- Seat for the floating rear bearing of a servo motor, inside a die-cast aluminium end shield.
- Datum: the liner's inner end, at the bottom of the shield's bore.
- Shield: bore 66 mm, about 21 mm deep, closed at the bottom except for the shaft's passage.
- Bearing: 62 mm outside, 16 mm wide, from 4.3 to 20.3 mm. It must slide as the shaft grows, without hammering.
- Wave washer: 61.6 × 52.3 mm, 2.8 mm high when fitted, between 1.5 and 4.3 mm. It pushes the bearing with 120 N.
- The bearing carries 0.72 kN across.
- The shield warms by some 60 K.
- Annual quantity 10,000.

Aluminium alone would open round the steel bearing by 11·10⁻⁶ · 62 · 60 = 0.04 mm when warm, and the ring would wear its seat. A steel liner grows with the bearing, so the seat opens less than half as much.

It is turned from C45 tube, with bore, lip and outside in one chucking so that they run true. The outside is 66.08 mm for a shrink fit: the shield outgrows it by about 0.04 mm when warm and still holds it. Shrinking closes the bore by about 0.03 mm, so I turn it to 62.05 mm and end with about 0.02 mm of play. When warm, the shield squeezes the liner less and the bore opens again by 0.03 · 0.04 / 0.08 = 0.015 mm. The play is then about 0.035 mm, against 0.06 mm in bare aluminium, and the bearing still slides.

The wall is 2 mm. At the inner end a lip, 1.5 mm thick with a 51 mm bore, carries the wave washer, so the spring doesn't dig into aluminium. The liner is 21.3 mm long, 1 mm beyond the bearing, and a chamfer leads the bearing in.

The model, in build123d:

```python
"""Rear liner."""

from build123d import *

FLANGE_T = 20
CHAMFER = 0.5  # lead-in of seats
HOUSING_L = 127
HOUSING_REAR = -FLANGE_T - HOUSING_L
REAR_HUB_H = 21
REAR_BEARING, REAR_BEARING_AT = (30, 62, 16), -127  # 6206
FLOAT_PLAY = 0.02
LINER_WALL = 2
LINER_LIP_T = 1.5
LINER_LIP_BORE = 51
LINER_SHRINK = 0.08
REAR_CLOSES = 0.03
WAVE_H = 2.8


def outline(points, plane=Plane.XZ):
    """A closed outline through points (a, b), or (a, b, radius) at a rounded corner."""
    with BuildSketch(plane) as section:
        with BuildLine():
            Polyline(*[p[:2] for p in points], close=True)
        make_face()
        for a, b, radius in (p for p in points if len(p) > 2):
            fillet(section.vertices().sort_by_distance((a, b, 0))[0], radius)
    return section.sketch


REAR_LINER_D = REAR_BEARING[1] + 2 * LINER_WALL
WAVE_AT = REAR_BEARING_AT - REAR_BEARING[2] - WAVE_H
REAR_FLOOR = WAVE_AT - LINER_LIP_T - HOUSING_REAR
REAR_LINER = ((REAR_LINER_D + LINER_SHRINK) / 2, (REAR_BEARING[1] + FLOAT_PLAY + REAR_CLOSES) / 2, REAR_HUB_H - REAR_FLOOR)

(r, bore, length), lip = REAR_LINER, LINER_LIP_BORE / 2
with BuildPart() as liner:
    revolve(outline([(lip, 0), (r - CHAMFER, 0), (r, CHAMFER), (r, length), (bore + CHAMFER, length), (bore, length - CHAMFER), (bore, LINER_LIP_T), (lip, LINER_LIP_T)]), Axis.Z)

result = liner.part
```
